- A baby presses this button on the sole of a toy puppy's left hind foot to start a tune.
- Datum: the flat seat behind the shell's window; x toward the toes, z up, y rearward along the slide.
- Window: bean-shaped, 19.6 × 30.0 mm at the seat. The seat is about 1.4 mm wide on the inner side. Toward the toes there is only a pocket in the wall, z 0.75 to 5.25, out to x = 12.5.
- The sole around it slopes back 23° toward the toes and 5° toward the top.
- A rubber key on the axis, 4.4 mm across, must be touched at y = -0.6 with the button released. It springs the button back.
- Stroke 1.5 mm. Fixed ribs then meet the button's rear edge at y = 2.7 and take a push of 110 N.
- It must not come out forwards: it would fit a small-parts cylinder.
- 60,000 a year, indoors, chewed and wiped.

Because the loose button would be a choking hazard, it goes in from behind. A flange 1.2 mm thick overlaps the seat by about 0.75 mm on the inner side. There is no room for it toward the toes, so a 4 mm wide tab enters the pocket there and holds that side.

I injection mould it in ABS with 1° of draft. The cap leaves about 0.3 mm to the window all round. Its face is 2.2 mm thick and its sides about 1.8 mm, so the hollow back stays even in section.

The face follows the 23° slope of the sole as a shallow dome of 100 mm radius, with a 1.2 mm round at its edge for small fingers and gums. A quaver and two stars stand 0.6 mm proud, formed in the mould, so there is nothing to peel off.

A stem meets the key at y = -0.6. It is a cross of two ribs, 3.2 mm wide and 1 mm thick at the tip. With their draft they are about 1.2 mm thick where they join the 2.2 mm face, a little over half of it. A solid round stem of that width would be 3.4 mm thick there, one and a half times the face, which would be likely to sink in front of it. The rear edge is flat and lands on the fixed ribs behind the button at full stroke.

The part in CadQuery (millimetres):

```python
"""Left paw button."""

import math
import cadquery as cq

BUTTON_DRAFT = 1  # degrees
BUTTON_LEAN = math.tan(math.radians(BUTTON_DRAFT))
SOLE_SPLAY = 29
SOLE_LEAN = 5
FLANGE_T = 1.2
CAP_WALL = 2.2
CAP_SIDE = 1.8
PAW_AT, PAW_TOE_IN = (41.2, -3.0, 21), 6
PAW = [(11.2, 1), (10.8, 5.3), (8.8, 8.8), (5.1, 11.7), (-0.1, 13.7), (-4.4, 13.3), (-6.8, 10.2), (-6.9, 5), (-6.6, -0.5), (-7.3, -6.5), (-7.8, -11.2), (-6.4, -14.5), (-2.7, -15.7), (2.4, -14.2), (6.4, -10.6), (9.1, -6.6), (10.6, -2.9)]
PAW_FACE, PAW_SLOPE, PAW_R, PAW_EDGE = (1.5, -7.6, -1), SOLE_SPLAY - PAW_TOE_IN, 100, 1.2  # the face is a shallow dome
PAW_FLANGE_W, PAW_FLANGE_TO, PAW_STEM = 1.1, 2.0, (3.2, 1)  # the stem is a cross: width and thickness of its ribs at the tip
TOE_TAB, TOE_TAB_Z = 12.3, (1, 5)  # the flange goes on as a tab behind the toe: its reach and its ends
RELIEF_H, STAR_ROUND = 0.6, 0.3
NOTE_HEAD, NOTE_STEM, NOTE_BOW, NOTE_FLAG = 3.4, (13, 1.1), 0.6, (6.6, 3.4)
RELIEF = ((-0.9, -9.6), -8, -22, [(3, 7, 2.2, 5), (-0.9, -0.9, 2.4, 10)])
DOME_H = 4.4
DOME_PRELOAD = 0.3
PAW_BOARD_Y = 0.5
PAW_KEY_X = 41.3


def through(rows, count):
    """count rows at even steps along a fair closed curve through the given ones."""
    rows = [*rows, rows[0]]
    steps = [math.dist(a, b) for a, b in zip(rows, rows[1:])]
    rates = [[(v - u) / h for u, v in zip(a, b)] for a, b, h in zip(rows, rows[1:], steps)]
    slopes, last = [*rates, rates[-1]], len(steps)
    for _ in range(30):
        for k in range(last):
            g, h = steps[k - 1], steps[k]
            slopes[k] = [(h * (3 * p - a) + g * (3 * q - b)) / (2 * (g + h)) for p, q, a, b in zip(rates[k - 1], rates[k], slopes[(k - 1) % last], slopes[k + 1])]
        slopes[last] = slopes[0]
    out = []
    for i in range(count):
        s, k = i * sum(steps) / count, 0
        while k < last - 1 and s > steps[k]:
            s, k = s - steps[k], k + 1
        t, h = s / steps[k], steps[k]
        out.append([(1 + 2 * t) * (1 - t) ** 2 * a + t * (1 - t) ** 2 * h * p + t * t * (3 - 2 * t) * b + t * t * (t - 1) * h * q for a, b, p, q in zip(rows[k], rows[k + 1], slopes[k], slopes[k + 1])])
    return out


def inset(outline, by):
    """A closed outline, drawn anticlockwise, moved inward."""
    ways = [cq.Vector(a[1] - b[1], b[0] - a[0]).normalized() for a, b in zip([outline[-1], *outline], [*outline[1:], outline[0]])]
    return [(u + by * w.x, v + by * w.y) for (u, v), w in zip(outline, ways)]


def lofted(rings):
    wires = [cq.Wire.assembleEdges([cq.Edge.makeSpline(ring, periodic=True, parameters=list(range(len(ring) + 1)))]) for ring in rings]
    return cq.Workplane(obj=cq.Solid.makeLoft(wires))


def drawn(outline, y0, y1, grown=0.0, lean=BUTTON_LEAN):
    """A prism along y, grown all round at y0, that narrows toward y1 by its draft."""
    return lofted([[cq.Vector(x, y, z) for x, z in inset(outline, abs(y - y0) * lean - grown)] for y in (y0, y1)])


def pad(x, z, tip, root, size):
    """An oblong block along y, of that size at its tip, that widens toward its root."""
    more = abs(root - tip) * BUTTON_LEAN
    return (
        cq.Workplane("XZ", origin=(x, tip, z))
        .rect(*size)
        .workplane(offset=tip - root)
        .rect(size[0] + 2 * more, size[1] + 2 * more)
        .loft(ruled=True)
    )


PAW_OUTLINE = through(PAW[8:] + PAW[:8], 44)


def paw_ball(lift):
    """The ball that a paw button's face is cut from."""
    into = cq.Vector(-math.tan(math.radians(PAW_SLOPE)), 1, -math.tan(math.radians(SOLE_LEAN))).normalized()
    centre = cq.Vector(*PAW_FACE) + into * PAW_R
    return cq.Workplane(cq.Plane(centre, xDir=(0, 1, 0), normal=(1, 0, 0))).sphere(PAW_R + lift)


def turned(x, y, angle):
    a = math.radians(angle)
    return cq.Vector(x * math.cos(a) - y * math.sin(a), x * math.sin(a) + y * math.cos(a))


def relief(depth):
    """A quaver and two stars, as seen from the front."""
    (x, z), stem_tilt, flag_tilt, stars = RELIEF
    foot_of_stem = cq.Vector(x, z) + turned(NOTE_HEAD - NOTE_STEM[1] / 2 - 0.1, 0, stem_tilt)
    top = foot_of_stem + turned(0, NOTE_STEM[0] - 1, stem_tilt)
    middle = (foot_of_stem + top) * 0.5 + turned(NOTE_BOW, 0, stem_tilt)
    head = cq.Workplane("XZ").moveTo(x, z).circle(NOTE_HEAD).extrude(depth)
    stem = (
        cq.Workplane("XZ")
        .moveTo(foot_of_stem.x, foot_of_stem.y)
        .threePointArc(middle, top)
        .offset2D(NOTE_STEM[1] / 2)
        .extrude(depth)
    )
    leaf = (
        cq.Workplane("XZ")
        .transformed(rotate=(0, 0, flag_tilt), offset=top + turned(NOTE_FLAG[0] / 2 - 0.4, -0.1, flag_tilt))
        .moveTo(-NOTE_FLAG[0] / 2, 0)
        .threePointArc((0, -NOTE_FLAG[1] / 2), (NOTE_FLAG[0] / 2, 0))
        .threePointArc((0, NOTE_FLAG[1] / 2), (-NOTE_FLAG[0] / 2, 0))
        .close()
        .extrude(depth)
        .edges("|Y")
        .fillet(0.5)
    )
    marks = head.union(stem).union(leaf)
    for u, v, r, turn in stars:
        points = [cq.Vector(u, v) + turned(0, (r + STAR_ROUND, 0.55 * r)[k % 2], turn + 36 * k) for k in range(10)]
        marks = marks.union(cq.Workplane("XZ").polyline(points).close().extrude(depth).edges("|Y").fillet(STAR_ROUND))
    return marks


def paw_stem_tip():
    """Where the stem meets the key dome, in the button's own frame."""
    place = cq.Location(PAW_AT, (0, 0, 1), PAW_TOE_IN)
    key = cq.Location((PAW_KEY_X, PAW_BOARD_Y - DOME_H + DOME_PRELOAD, PAW_AT[2]))
    return (place.inverse * key).toTuple()[0]


def paw_hollow():
    x, y, z = paw_stem_tip()
    hollow = drawn(PAW_OUTLINE, FLANGE_T + 1, -16, 0.1 - CAP_SIDE).intersect(paw_ball(-CAP_WALL))
    for size in (PAW_STEM, PAW_STEM[::-1]):
        hollow = hollow.cut(pad(x, z, y, -16, size))
    return hollow


def paw_outside():
    beyond = cq.Workplane("XY").box(50, 50, 50, centered=(False, True, True)).translate((PAW_FLANGE_TO, 0, 0))
    flange = drawn(PAW_OUTLINE, FLANGE_T, 0, PAW_FLANGE_W).cut(beyond)
    tab = (
        cq.Workplane("XY")
        .box(2, FLANGE_T, TOE_TAB_Z[1] - TOE_TAB_Z[0], centered=False)
        .translate((TOE_TAB - 2, 0, TOE_TAB_Z[0]))
    )
    marks = relief(16).intersect(paw_ball(RELIEF_H))
    cap = (
        drawn(PAW_OUTLINE, FLANGE_T, -16, 0.05)
        .intersect(paw_ball(0))
        .faces("%SPHERE")
        .edges()
        .fillet(PAW_EDGE)
    )
    return cap.union(flange).union(tab).union(marks)


result = paw_outside().cut(paw_hollow())
```
